In a robot hand's palm this housing holds the worm drive that swings the thumb about an upright axis 16 mm in front of the frame; the worm, 8.1 mm over its threads, crosses 10.73 mm behind that axis, 95 mm above the lower rim of the hand's wrist adapter, and meets a wheel of 16 × 4.4 mm at the same height. It must carry a flanged bearing of 5 × 11 × 3 mm under the wheel, with its flange on a seat at 90.2 mm, the worm's 3 × 8 × 3.5 mm thrust and 3 × 7 × 2 mm radial bearings, a gearmotor with an M8 × 0.5 nose and 8.5 mm pilot, and an M9 × 0.5 end cap. At the peak torque of 1 N m the worm pushes with 138 N and a 2.5 mm stop pin, hanging from the underside above the thumb's bracket at 87 mm, takes 120 N. The bracket's flat rear wall, 5.5 mm from the upright axis, must meet that pin at both ends of a 102° swing: facing the little finger's side, and 12° past straight back. The frame has three countersunk holes for M2 screws: two at 102.3 mm, one 5.5 mm to the index finger's side of the axis and one 12 mm to the little finger's, and a third at 89.3 mm, straight below the latter; 300 a year, for dry rooms.

The worm and wheel run well only if their axes keep their distance. One milled 7075 block holds the wheel's bearing and the worm's two, so no joint lies between those. The worm's far end runs in the cap, and so depends on the cap's thread. The thumb's lower bearing has a block of its own on the frame, 35 mm below the upper one; 0.1 mm of error there shifts the wheel, 5.5 mm above the upper bearing, by less than 0.02 mm.

An upright ring takes the wheel in a 16.6 mm bore, with the 11 mm bearing seat below it. The worm's bore crosses behind. At the cap's end its core is 8.5 mm, so the 8.1 mm worm passes in from there. The thrust and radial bearings sit on either side of a 1 mm web, followed by the motor's thread and pilot on the same line.

The stop pin's hole lies just under the thrust bearing's seat. I make it flat-bottomed and 3 mm deep, with the pin pressed in 2.5 mm. About 0.9 mm of metal remains above it.

A flat back with three M2 threads fixes the block to the frame. It is hard anodised, with the fits masked.

CAD program (FreeCAD, mm):

```python
"""Swivel housing. z is the height above the wrist adapter's lower rim, x points to the little finger's side and y to the back.
The thumb's upright axis stands at x = -24, y = -15, and the frame's front at y = 1."""

import math
import FreeCAD as App
import Part
from FreeCAD import Vector

PRESS = -0.01
RUN = 0.03
SEAT = -0.008
BONDED = 0.02
LEAD_IN = 0.3
STOP_PIN = 2.5
PITCH = {1.6: 0.35, 2: 0.4, 2.5: 0.45, 3: 0.5, 4: 0.7}
FRAME_FRONT = 1
CORNER = 2.1
THRUST_D, THRUST_W, RADIAL_D, RADIAL_W, WEB, WEB_D = 8, 3.5, 7, 2, 1, 6.5  # thrust bearing F3-8M and bearing 683, with a web between them
NOSE_D = 8
NOSE_L = 3
NOSE_PITCH = 0.5
PILOT_D = 8.5
PILOT_L = 1
SWIVEL_BEARING = (5, 11, 3, 12.5, 0.8)
SWIVEL_X = -24
SWIVEL_Y = -15
SWIVEL_RANGE = (-12, 90)
BRACKET_REAR = -5.5
NECK_D, NECK_Z, RING_D, RING_Z, RING_TOP = 17.5, 87.3, 20.5, 92, 97.7
WORM_Z = 95
WORM_X = -19
WORM_MODULE = 0.6
WORM_D = 7
WHEEL_TEETH = 24
WHEEL_W = 4.4
WHEEL_D = 16
CAP_D = 9
CAP_THREAD = 3
SWIVEL_SEAT_Z = 90.2
SWIVEL_SCREWS = [(-29.5, 102.3), (-12, 102.3), (-12, 89.3)]
SWIVEL_LEFT = -32.5
SWIVEL_FACE = -10.8
SWIVEL_STOP_DEPTH, SWIVEL_STOP_FLOOR = 2.5, 3  # the pin's hole ends flat, clear of the worm's bearing seat
WORM_HELIX = math.degrees(math.asin(WORM_MODULE / WORM_D))
WHEEL_PITCH_D = WORM_MODULE * WHEEL_TEETH / math.cos(math.radians(WORM_HELIX))
WORM_Y = SWIVEL_Y + (WORM_D + WHEEL_PITCH_D) / 2
BEARING_STACK = THRUST_W + WEB + RADIAL_W
X, Y, Z = Vector(1, 0, 0), Vector(0, 1, 0), Vector(0, 0, 1)


def turned(point, angle):
    c, s = math.cos(math.radians(angle)), math.sin(math.radians(angle))
    return point[0] * c - point[1] * s, point[0] * s + point[1] * c


def plus(a, b):
    return a[0] + b[0], a[1] + b[1]


SWIVEL_STOP = plus((SWIVEL_X, SWIVEL_Y), turned(((STOP_PIN / 2 - BRACKET_REAR) / math.cos(math.radians(SWIVEL_RANGE[1] - SWIVEL_RANGE[0]) / 2), 0), 90 - sum(SWIVEL_RANGE) / 2))


def outline(points):
    """A face through points."""
    return Part.Face(Part.makePolygon(points + points[:1]))


def block(x0, x1, y0, y1, z0, z1):
    return Part.makeBox(x1 - x0, y1 - y0, z1 - z0, Vector(x0, y0, z0))


def spin(profile, at=(0, 0, 0), way=Z):
    """Revolves corners (radius, distance along way) about the line through at."""
    solid = outline([Vector(r, 0, h) for r, h in profile]).revolve(Vector(0, 0, 0), Z, 360)
    solid.Placement = App.Placement(Vector(*at), App.Rotation(Z, way))
    return solid


def hole(at, way, d, depth, lead=0, then=None):
    """A hole from a face, with a lead-in; then: a narrower drilled end (d, depth) with the drill's point."""
    r = d / 2
    mouth = [(r + lead, -0.01), (r + lead, 0), (r, lead)] if lead else [(r, 0)]
    end = [(then[0] / 2, depth), (then[0] / 2, then[1]), (0, then[1] + 0.3 * then[0])] if then else [(0, depth)]
    return spin([(0, mouth[0][1]), *mouth, (r, depth), *end], at, way)


def tapped(at, way, d, depth):
    return hole(at, way, d, depth, then=(d - PITCH[d], depth + 3 * PITCH[d]))


def bearing_seats(at, way):
    """The seats of a screw's or worm's thrust bearing and radial bearing, on either side of their web."""
    thrust, radial = (THRUST_D + RUN) / 2, (RADIAL_D + SEAT) / 2
    return spin([(0, 1), (thrust, 1), (thrust, -THRUST_W), (WEB_D / 2, -THRUST_W), (WEB_D / 2, -THRUST_W - WEB), (radial, -THRUST_W - WEB), (radial, -BEARING_STACK), (0, -BEARING_STACK)],
                at, way)


def motor_seat(at, way, face):
    """The pilot bore and the M8 x 0.5 thread for a gearmotor's nose; the tap drill's point leads into the radial bearing's seat."""
    core, pilot, thread = (NOSE_D - NOSE_PITCH) / 2, (PILOT_D + BONDED) / 2, face + NOSE_L + 0.3
    return spin([(0, 0.6 * core - BEARING_STACK), (core, -BEARING_STACK), (core, thread), (NOSE_D / 2, thread), (NOSE_D / 2, face + PILOT_L + 0.1), (pilot, face + PILOT_L + 0.1),
                 (pilot, face + LEAD_IN), (pilot + LEAD_IN, face), (0, face)], at, way)


axis, end, (_, seat, _, flange, _) = (WORM_X, WORM_Y, WORM_Z), WORM_X - SWIVEL_FACE, SWIVEL_BEARING

part = spin([(0, NECK_Z), (NECK_D / 2, NECK_Z), (NECK_D / 2, RING_Z), (RING_D / 2, RING_Z), (RING_D / 2, RING_TOP), (0, RING_TOP)], (SWIVEL_X, SWIVEL_Y, 0))
for d, z0, z1 in ((NECK_D, NECK_Z, RING_Z), (RING_D, RING_Z, RING_TOP)):
    y = WORM_Y - 5.2 - CORNER
    x = SWIVEL_X + math.sqrt((d / 2 + CORNER) ** 2 - (y - SWIVEL_Y) ** 2)
    gusset = outline([Vector(SWIVEL_X, SWIVEL_Y, z0), Vector(x, y, z0), Vector(x, WORM_Y, z0)]).extrude(Z * (z1 - z0))
    gusset = gusset.cut(Part.makeCylinder(CORNER, z1 - z0, Vector(x, y, z0)))
    part = part.fuse(gusset).removeSplitter()
part = part.fuse(block(SWIVEL_LEFT, SWIVEL_X, SWIVEL_Y, WORM_Y, NECK_Z, RING_Z)).removeSplitter()
part = part.fuse(block(SWIVEL_LEFT, end, WORM_Y - 5.2, FRAME_FRONT, NECK_Z, WORM_Z + 5.6)).removeSplitter()

top = SWIVEL_SCREWS[0][1] + 2.2
plate = block(SWIVEL_LEFT, end, FRAME_FRONT - 3, FRAME_FRONT, WORM_Z, top)
corners = [e for e in plate.Edges if abs(e.CenterOfMass.z - top) < 0.01 and abs(e.CenterOfMass.y - (FRAME_FRONT - 1.5)) < 0.01 and e.BoundBox.XLength < 0.01]
part = part.fuse(plate.makeFillet(2, corners)).removeSplitter()

cuts = [
    hole((SWIVEL_X, SWIVEL_Y, 110), -Z, WHEEL_D + 0.6, 110 - WORM_Z + WHEEL_W / 2 + 0.3),
    hole((SWIVEL_X, SWIVEL_Y, WORM_Z), -Z, flange + 0.3, WORM_Z - SWIVEL_SEAT_Z),
    hole((SWIVEL_X, SWIVEL_Y, SWIVEL_SEAT_Z), -Z, seat + SEAT, 5, LEAD_IN),
    hole(axis, -X, CAP_D - NOSE_PITCH, 20),
    hole((SWIVEL_LEFT - 3, WORM_Y, WORM_Z), X, CAP_D, CAP_THREAD + 4),  # M9 x 0.5
    bearing_seats(axis, -X),
    motor_seat(axis, -X, SWIVEL_FACE),
    hole((*SWIVEL_STOP, NECK_Z), Z, STOP_PIN - 0.2, SWIVEL_STOP_FLOOR),
    hole((*SWIVEL_STOP, NECK_Z), Z, STOP_PIN + PRESS, SWIVEL_STOP_DEPTH, LEAD_IN),
]
for x, z in SWIVEL_SCREWS:
    cuts.append(hole((x, FRAME_FRONT, z), -Y, 2, 3) if z > WORM_Z else tapped((x, FRAME_FRONT, z), -Y, 2, 4))
for tool in cuts:
    part = part.cut(tool)

result = part.removeSplitter()
Part.show(result)
```
